At each corner of a tracked robot, a swivelling sleeve runs in two bearings. This part holds the inner one and two motors. Datum: sleeve axis, x along the hull, y up; depths from the side plate's inner face.
- Bearing 40 × 52 × 7, from 43 to 50 deep; about 2 kN radial.
- Three posts from the side plate end 43 deep, at (88, 22), (10, 92), (−42, −40): spigots 10, M6.
- Swivel motor, face 52 deep, at (59.1, −10.4): pilot 32, four M5 on 40, turned 35 degrees. 70 N m when its clutch slips.
- Drive motor's bracket: legs end 52 deep at (74.7, 31.0), (38.7, 71.0): spigots 9, M5. Its 10 mm gear pin stands at (36.8, 33.1). The motor's pinion turns at (62.4, 56.2): its hub, 22 across, reaches from 53 to 41 deep.
- Encoder reader: M3 at (3, 50.5).
- Hull floor at y = −49.7.
- Dry, greasy.
- 240 a year.

Gear centres depend on this plate, so all bores are milled in one piece of 6061-T6, 9 mm thick. That thickness fills the space between posts and motor: 7 mm for the bearing's seat and 2 mm for a shoulder with a 48 mm bore.

The bearing presses with 2,000 / (52 × 7) = 5.5 MPa on its seat. At slip, each motor screw takes 70 / (4 × 0.02) = 875 N, which M5 holds by clamping.

Posts and bracket legs have spigots, so their recesses are 2 mm deep and set the position; the screws only clamp. The gear pin slips into a reamed hole.

The outline follows the posts and bores, passes the pinion's hub with 3.2 mm to spare and stays 1.7 mm above the floor. A window between the bores takes out idle metal. One shape serves all four corners.

The part in CadQuery (millimetres):

```python
"""Bulkhead. x and y are the brief's; z runs outward from the hull's middle, and is 103 less the brief's depth."""

import math
import cadquery as cq

LEAD_IN = 0.5
CLEAR = {3: 3.4, 4: 4.5, 5: 5.5, 6: 6.6, 8: 9, 10: 11}
BEARINGS = {"3200": (10, 30, 14), "6804": (20, 32, 7), "6806": (30, 42, 7), "6808": (40, 52, 7), "6901": (12, 24, 6), "6909": (45, 68, 12)}
FIT = 0.01  # bearing journals are k5 to m5, their seats N7
BULKHEAD_IN, BULKHEAD_OUT = 51, 60
SWIVEL_AT, DRIVE_AT = -10, 42  # motors round the axle
POSTS = [(88, 22), (10, 92), (-42, -40)]
POST_SPIGOT = 10
POST_SEAT = 2
READER_AT = (3, 50.5)
BRACKET_R = 28
LEG_SPREAD = 106
LEG_SPIGOT = 9
IDLER_PIN = (10, 26)
# gears: module, teeth
SWIVEL_GEAR, SWIVEL_PINION, DRIVE_GEAR = (2, 45), (2, 15), (1.5, 40)
IDLER_GEAR, DRIVE_PINION = (1.5, 26), (1.5, 20)
SWIVEL_MOTOR = {"pilot": 32, "pcd": 40, "screw": 5, "start": 45}
PILOT_H = 2


def sin(degrees):
    return math.sin(math.radians(degrees))


def cos(degrees):
    return math.cos(math.radians(degrees))


def polar(radius, angle, centre=(0, 0)):
    return centre[0] + radius * cos(angle), centre[1] + radius * sin(angle)


def ring(pcd, count, start=0, centre=(0, 0)):
    return [polar(pcd / 2, start + k * 360 / count, centre) for k in range(count)]


def outline(*points, r=0):
    """A polygon with rounded corners: (x, y), or (x, y, radius)."""
    corners = []
    for k, point in enumerate(points):
        here, radius = cq.Vector(*point[:2]), point[2] if len(point) > 2 else r
        back, on = [(cq.Vector(*points[i % len(points)][:2]) - here).normalized() for i in (k - 1, k + 1)]
        half = back.getAngle(on) / 2
        cut = radius / math.tan(half)
        middle = here + (back + on).normalized() * (radius / math.sin(half) - radius)
        corners.append([(p.x, p.y) for p in (here + back * cut, middle, here + on * cut)])
    path = cq.Workplane("XY", origin=(0, 0, BULKHEAD_IN)).moveTo(*corners[-1][2])
    for start, middle, end in corners:
        path = path.lineTo(*start).threePointArc(middle, end)
    return path.close()


def seat(size):
    """Diameter and depth of a bearing's seat."""
    return BEARINGS[size][1] - FIT, BEARINGS[size][2]


def centres(gear, mate):
    module, teeth = gear
    return module * (teeth + mate[1]) / 2


SWIVEL_XY, IDLER_XY = polar(centres(SWIVEL_GEAR, SWIVEL_PINION), SWIVEL_AT), polar(centres(DRIVE_GEAR, IDLER_GEAR), DRIVE_AT)
DRIVE_XY = polar(centres(IDLER_GEAR, DRIVE_PINION), DRIVE_AT, IDLER_XY)
LEGS_XY = [polar(BRACKET_R, DRIVE_AT + s * LEG_SPREAD, DRIVE_XY) for s in (-1, 1)]


def motor_screws(motor, centre=(0, 0), turn=0):
    return ring(motor["pcd"], 4, motor["start"] + turn, centre)


t = BULKHEAD_OUT - BULKHEAD_IN
window = outline((9, 32), (26, 40), (37, 55), (24, 78), (10, 82), r=7).extrude(t)
bulkhead = (
    outline((-52, -48, 5), (-30, -48, 8), (-14, -34, 15), (86, -34, 15), (86, 0, 15), (100, 27, 9), (76, 41, 8), (47, 43, 14), (47, 76, 8), (18, 103, 9), (0, 100, 8), (-4, 34, 15), (-32, 18, 15), (-32, -24, 8), (-52, -38, 5))
    .extrude(t)
    .cut(window)
)

# pockets in the inner face
bulkhead = (
    bulkhead
    .pushPoints([SWIVEL_XY]).circle(SWIVEL_MOTOR["pilot"] / 2).cutBlind(PILOT_H + 0.5)
    .faces("<Z").edges(cq.selectors.RadiusNthSelector(-1)).chamfer(LEAD_IN)
    .pushPoints(LEGS_XY).circle(LEG_SPIGOT / 2).cutBlind(POST_SEAT)
)

# bearing seat, post seats and through holes, from the outer face
bulkhead = (
    bulkhead
    .faces(">Z").workplane(origin=(0, 0, BULKHEAD_OUT))
    .cboreHole(48, *seat("6808"))
    .faces(">Z").edges(cq.selectors.RadiusNthSelector(-1)).chamfer(LEAD_IN)
    .pushPoints([SWIVEL_XY]).hole(20)
    .pushPoints(motor_screws(SWIVEL_MOTOR, SWIVEL_XY, SWIVEL_AT)).hole(CLEAR[SWIVEL_MOTOR["screw"]])
    .pushPoints(POSTS).cboreHole(CLEAR[6], POST_SPIGOT, POST_SEAT)
    .pushPoints(LEGS_XY).hole(CLEAR[5])
    .pushPoints([IDLER_XY]).hole(IDLER_PIN[0] + 0.02)  # the pin slips in
    .pushPoints([READER_AT]).hole(3)
)

result = bulkhead
```
